Twelve deck rollers pass their drive from one to the next by chain, all at the same speed. Design the driven end that bolts to each roller: 720 a year.

Datum: the seat on the roller's hub. The hub has a 52 mm register bore and five M6 threads on a 78 mm circle, at the bottom of a recess 94 mm wide. Two duplex 10B chains (pitch 15.875, strands 16.59 apart) run at 51 and 92 mm. Rollers stand 13.5, 14.5, 18.5 or 22.5 pitches apart, and cranked links are not allowed. A ball bearing, 25 × 52 × 15, ends at 106 mm and turns on a fixed 25 mm shaft; a frame wall stands at 115 mm.

A guard's underside is 48 mm above the axis. Another guard sheet, at 20 to 23 mm, has a 66 mm wide opening that runs out at its top edge, so that the roller is let in from above.

One chain pulls 4.2 kN at every start and 6.8 kN in a jam. A roller itself takes only 26 N m. It carries 2.45 kN of the stack, half of it on this bearing.

Four rows of teeth on one body let the drive pass from chain to chain without its torque loading the screws, which in normal running pass on only the roller's own 26 N m. They also hold the head against bending: in a jam, 6.8 kN at 51 mm, 47.5 mm from the bearing's middle, makes up to 323 N m, and the stack's 1.23 kN on the bearing, 98.5 mm from the hub's seat, adds 121 N m. Together they pull the worst screw with at most 2 × 444 N m / (5 × 39 mm) = 4.6 kN, and it is tightened to about 9 kN.

Fifteen teeth suit three demands. The chain's top lies 45.5 mm above the axis, under the guard at 48; seventeen would need 50.6. An odd number gives every loop an even number of links. And fifteen divides by five, so a key reaches each M6 screw through a tooth gap.

The 90 mm flange is 8 mm thick, with a 51.8 mm spigot that centres it in the hub. A 58 mm neck passes the guard's opening with 4 mm on each side. The bearing sits under the last row, close to the chain pull, with 7 mm of steel below the tooth gaps. A relief 1.5 mm deep keeps the bearing's seal free.

The head is turned from C45 bar in one chucking, and all rows are milled together so that they align. The teeth are induction hardened for wear; the bearing's seat is ground afterwards.

CAD program (CadQuery, mm):

```python
"""Sprocket head. z = 0 is the face that lies on the drive hub; the rear bearing sits under the last row of teeth."""

import math
import cadquery as cq


class Chain:
    """ISO 606 roller chain; the two strands of a duplex one lie `apart`."""

    def __init__(self, pitch, roller, apart=0):
        self.pitch, self.roller, self.apart = pitch, roller, apart

    def strands(self, middle=0):
        return sorted({middle + k * self.apart / 2 for k in (-1, 1)})


CLEAR = {3: 3.4, 4: 4.5, 5: 5.5, 6: 6.6, 8: 9, 10: 11, 12: 13.5}
ROLLER_X0, ROLLER_FACE = 75, 1385
CHAIN_10B = Chain(15.875, 10.16, 16.59)  # 10B-2: breaks at 44.5 kN, bears 5.6 kN for good, 135 mm2 in a joint
TEETH, TOOTH_W, TIP_D, NECK_D = 15, 9, 83, 58
TOOTH_TAPER = (4, 1)  # the tips narrow over this height, by this much a side
CHAIN_ROWS = (1496, 1537)  # the clips of the connecting links face the rollers
TOOTH_ROWS = [x for row in CHAIN_ROWS for x in CHAIN_10B.strands(row)]
BEARING_6205 = (25, 52, 15)
SEAT_D = BEARING_6205[1] - 0.02  # N7: the outer rings turn under the load
DRIVE_HUB_RECESS = (94, 15)
DRIVE_HUB_BORE = 52
ROLLER_X1 = ROLLER_X0 + ROLLER_FACE
HEAD_X = ROLLER_X1 - DRIVE_HUB_RECESS[1]
HEAD_FLANGE_D, HEAD_FLANGE_T, HEAD_BORE, HEAD_PCD, HEAD_SCREWS = 90, 8, 34, 78, 5  # the key reaches each screw through a tooth gap
HEAD_SPIGOT_D, HEAD_SPIGOT_L = DRIVE_HUB_BORE - 0.2, 4
HEAD_RELIEF = (44, 1.5)  # the room beside the rear bearing's seal
HEAD_ROWS = [x - HEAD_X for x in TOOTH_ROWS]
LEAD_IN = 0.8
INNER_WEB_X = 1560
FRAME_PLAY = 3
REAR_BEARING_X = INNER_WEB_X - FRAME_PLAY - 6 - BEARING_6205[2]
HEAD_L = REAR_BEARING_X + BEARING_6205[2] - HEAD_X


def pitch_radius(chain, teeth):
    return chain.pitch / 2 / math.sin(math.pi / teeth)


def gap_points(chain, teeth, tip_d):
    """One flank of an ISO 606 tooth gap on +x: the seat's floor, its end, the flank's middle and its end beyond the tips."""
    seat, flank, spread = 0.505 * chain.roller, 0.12 * chain.roller * (teeth + 2), math.radians(70 - 45 / teeth)
    middle = cq.Vector(pitch_radius(chain, teeth), 0)
    outward = cq.Vector(-math.cos(spread), math.sin(spread))
    end, centre, reach = middle + outward * seat, middle + outward * (seat + flank), tip_d / 2 + 0.5
    turn = math.atan2(centre.y, centre.x) - math.acos((centre.Length ** 2 + reach ** 2 - flank ** 2) / (2 * centre.Length * reach))
    tip = cq.Vector(math.cos(turn), math.sin(turn)) * reach
    bulge = centre + ((end + tip) * 0.5 - centre).normalized() * flank
    return [(p.x, p.y) for p in (middle - cq.Vector(seat, 0), end, bulge, tip)]


def tooth_gaps(chain, teeth, tip_d, z, height):
    """All the gaps of a sprocket, the first on +x."""
    floor, end, bulge, tip = gap_points(chain, teeth, tip_d)
    gap = (
        cq.Workplane("XY", origin=(0, 0, z))
        .moveTo(*tip)
        .threePointArc(bulge, end)
        .threePointArc(floor, (end[0], -end[1]))
        .threePointArc((bulge[0], -bulge[1]), (tip[0], -tip[1]))
        .lineTo(tip_d / 2 + 2, 0)
        .close()
        .extrude(height)
        .val()
    )
    return cq.Workplane("XY").polarArray(0, 0, 360, teeth).eachpoint(lambda loc: gap.moved(loc))


def tooth_ring(z):
    """Half section of one row of teeth, rising from the neck and back."""
    (high, narrow), half = TOOTH_TAPER, TOOTH_W / 2
    return [(NECK_D / 2, z - half), (TIP_D / 2 - high, z - half), (TIP_D / 2, z - half + narrow), (TIP_D / 2, z + half - narrow), (TIP_D / 2 - high, z + half), (NECK_D / 2, z + half)]


def head_seat():
    """The bore of a sprocket head from its mouth inward."""
    seat, floor, (relief, deep) = SEAT_D / 2, HEAD_L - BEARING_6205[2], HEAD_RELIEF
    return [(seat + LEAD_IN, HEAD_L), (seat, HEAD_L - LEAD_IN), (seat, floor), (relief / 2, floor), (relief / 2, floor - deep), (HEAD_BORE / 2, floor - deep)]


def tooth_rings(rows):
    return [point for z in rows for point in tooth_ring(z)]


bore, spigot, flange, neck = HEAD_BORE / 2, HEAD_SPIGOT_D / 2, HEAD_FLANGE_D / 2, NECK_D / 2
foot = [(bore, -HEAD_SPIGOT_L), (spigot - LEAD_IN, -HEAD_SPIGOT_L), (spigot, LEAD_IN - HEAD_SPIGOT_L), (spigot, 0), (flange, 0), (flange, HEAD_FLANGE_T), (neck, HEAD_FLANGE_T)]
screw_holes = (
    cq.Workplane("XY")
    .polarArray(HEAD_PCD / 2, 0, 360, HEAD_SCREWS)
    .circle(CLEAR[6] / 2)
    .extrude(HEAD_FLANGE_T)
)
head = (
    cq.Workplane("XZ")
    .polyline([*foot, *tooth_rings(HEAD_ROWS), (neck, HEAD_L), *head_seat()])
    .close()
    .revolve(360, (0, 0), (0, 1))
    .cut(tooth_gaps(CHAIN_10B, TEETH, TIP_D, HEAD_FLANGE_T + 1, HEAD_L))
    .cut(screw_holes)
)

result = head
```
